We need the top and bottom lengths of the main door gasket for a -80 °C freezer. It is fixed to the cabinet and has to seal on three lines.

Distances run inward from the cabinet's outer edge, which is 1,030 mm long here. The gasket lies on a plastic strip that spans 33 to 121 mm. It is held in two slots, at 47 and 107 mm. Each slot is 3 mm wide through 2 mm of plastic, with a space behind it 6 mm wide and 8 mm deep. No tools or glue should be needed to fit it. At the corners it is bonded to the upright lengths at 45°.

With the door shut, the door's own strip is 16 mm away. At 47 mm the door carries a soft bulb 8 mm high. Squeeze every line by 3.5 mm. The latch closes the whole frame with at most 80 N at the hand, so keep the gasket soft.

Outside it is 32 °C. Two per freezer make 6,000 a year.

The seal has to stay springy beside a -80 °C chamber, and silicone stays soft at lower temperatures than PVC or EPDM. The section is constant, so it is extruded and cut at 45°.

Three hollow bulbs stand on a common web, at 47, 77 and 107 mm. Air that leaks past one line still meets the next. The inner two are 19.5 mm high, so the 16 mm gap squeezes them 3.5 mm, or 18%. The outer one is only 11.5 mm high because it meets the door's 8 mm bulb, and together they also make 19.5 mm.

The bulbs have 1.5 mm walls, which fold under the door. Solid rubber squeezed as far would need far more force at the latch. Gaps of 6 mm between the bulbs leave them room to bulge.

Under the outer and inner bulbs runs a barbed dart, 5.2 mm wide with a 2.8 mm neck. It squeezes through the 3 mm slot and its shoulder catches behind the 2 mm plastic. Its tapered tip lets it be pushed in by hand.

The model, in FreeCAD:

```python
"""Short gasket."""

import math

import FreeCAD as App
import Part
from FreeCAD import Vector

WIDTH = 1030
GAP = 20
BULBS = (47, 77, 107)
BULB_W = 24
BREAKER_T = 2
SQUEEZE = 3.5
DOOR_BULB = 8


def polygon(points):
    """A face in the XZ plane."""
    points = [Vector(x, 0, z) for x, z in points]
    return Part.Face(Part.makePolygon(points + points[:1]))


def arch(u, width, bottom, top, radius):
    """A face in the XZ plane, centred on x = u, with its top corners rounded."""
    left, right = u - width / 2, u + width / 2
    shoulder = top - radius
    d = radius * (1 - math.sqrt(0.5))
    a = Vector(left, 0, bottom)
    b = Vector(left, 0, shoulder)
    c = Vector(left + radius, 0, top)
    e = Vector(right - radius, 0, top)
    f = Vector(right, 0, shoulder)
    g = Vector(right, 0, bottom)
    return Part.Face(Part.Wire([
        Part.LineSegment(a, b).toShape(),
        Part.Arc(b, Vector(left + d, 0, top - d), c).toShape(),
        Part.LineSegment(c, e).toShape(),
        Part.Arc(e, Vector(right - d, 0, top - d), f).toShape(),
        Part.LineSegment(f, g).toShape(),
        Part.LineSegment(g, a).toShape(),
    ]))


def mitred(section, hollows, length):
    """A length of a frame's profile; x runs in from the cabinet's edge."""
    start = Vector(0, -length / 2, 0)
    run = Vector(0, length, 0)
    solids = [face.translated(start).extrude(run) for face in section]
    voids = [face.translated(start).extrude(run) for face in hollows]
    body = solids[0].multiFuse(solids[1:]).cut(voids)
    plan = Part.Face(Part.makePolygon([
        Vector(0, -length / 2, -2 * GAP),
        Vector(length / 2, 0, -2 * GAP),
        Vector(0, length / 2, -2 * GAP),
        Vector(0, -length / 2, -2 * GAP),
    ]))
    return body.common(plan.extrude(Vector(0, 0, 4 * GAP))).removeSplitter()


BULB_H = GAP - 2 * BREAKER_T + SQUEEZE
CABINET_BULBS = (BULB_H - DOOR_BULB, BULB_H, BULB_H)
length = WIDTH
heights = CABINET_BULBS

bulbs = BULBS[:len(heights)]
left = bulbs[0] - BULB_W / 2
right = bulbs[-1] + BULB_W / 2
section = [polygon([(left, BREAKER_T), (right, BREAKER_T),
                    (right, BREAKER_T + 1.5), (left, BREAKER_T + 1.5)])]
hollows = []
for u, height in zip(bulbs, heights):
    radius = min(height - 2, 11)
    top = BREAKER_T + height
    section.append(arch(u, BULB_W, BREAKER_T, top, radius))
    hollows.append(arch(u, BULB_W - 3, BREAKER_T + 1.5, top - 1.5, radius - 1.5))
barb = [(-1.4, 0), (-1.4, -2), (-2.6, -2), (-0.7, -7), (0.7, -7), (2.6, -2), (1.4, -2), (1.4, 0)]
for u in bulbs[::2]:
    section.append(polygon([(u + x, BREAKER_T + z) for x, z in barb]))

result = mitred(section, hollows, length)
Part.show(result)
```
